- Carries a rubber lip along one side of a carriage, so that the lip wipes the top of the rail's wall.
- Coordinates from the carriage's centre: x across, y up from the drive screw's axis.
- The carriage's side is at x 30. The rail's wall begins at x 31, with its top at y −4. The carriage's table is at y 16.
- The lip is 96 mm long; its back is flat from y −1.2 to 2.5 and is bonded on.
- End caps on the carriage have their outer faces 99 mm apart. An M3 screw at (24, 0) passes through each, inside a 5 mm steel sleeve.
- The same screws press a steel plate over a 1 mm rubber wiper on each cap face. The wiper should be squeezed by about a fifth.
- Light dust and grease. 800 a year.

The strip needs no screws of its own if it wraps round the carriage and is held by the two that are there. It is cut by laser from DC01 sheet, and both ends are bent in as tabs that lie on the cap faces.

The thickness comes from the wiper. The steel plate seats on the tabs, so 0.8 mm tabs squeeze 1 mm of rubber by a fifth, and the screw force runs through steel only. At 0.8 mm the strip's outer side is at x 30.8, inside the line of the rail's wall.

- It is 12 mm wide, from y −3.5 to 8.5. That keeps it 0.5 mm above the wall's top and backs the whole bonding face of the lip.
- The tabs reach in to x 21, so they bear on the 5 mm sleeve all round.
- Their holes are 3.8 mm, which gives the M3 screws some play for the bends' tolerance.

The part in OpenSCAD (millimetres):

```openscad
// Seal strip.

$fn = 96;
eps = 0.01;

RAIL_W = 86;
RAIL_L = 540;
CARRIAGE_W = 60;
CARRIAGE_L = 75;
CAP_SCREW_X = 24;
CAP_T = 12;
STRIP_T = 0.8;
STRIP_Y = [-3.5, 8.5];
STRIP_TAB = 9.8;
STRIP_HOLE = 3.8;
CAP_FACE = CARRIAGE_L / 2 + CAP_T;
WIPER_PLATE_AT = CAP_FACE + STRIP_T;  // it seats on the strips' tabs, which squeezes the wiper by a fifth

outer = CARRIAGE_W / 2 + STRIP_T;

// Stands a piece on the plane at this Y, looking along it; a point (x, z) of the piece is (x, -z) on it.
module facing_y(y) {
    translate([0, y, 0]) rotate([-90, 0, 0]) children();
}

module rounded_rectangle(w, h, r) {
    offset(r = r) square([w - 2 * r, h - 2 * r], center = true);
}

module strip() {
    difference() {
        facing_y(STRIP_Y[0])
            linear_extrude(height = STRIP_Y[1] - STRIP_Y[0])
                difference() {
                    rounded_rectangle(2 * outer, 2 * WIPER_PLATE_AT, 2 * STRIP_T);
                    rounded_rectangle(CARRIAGE_W, 2 * CAP_FACE, STRIP_T);
                    translate([outer - STRIP_TAB - RAIL_W, -RAIL_L / 2])
                        square([RAIL_W, RAIL_L]);
                }
        translate([CAP_SCREW_X, 0, 0])
            cylinder(h = 2 * (WIPER_PLATE_AT + eps), d = STRIP_HOLE, center = true);
    }
}

strip();
```
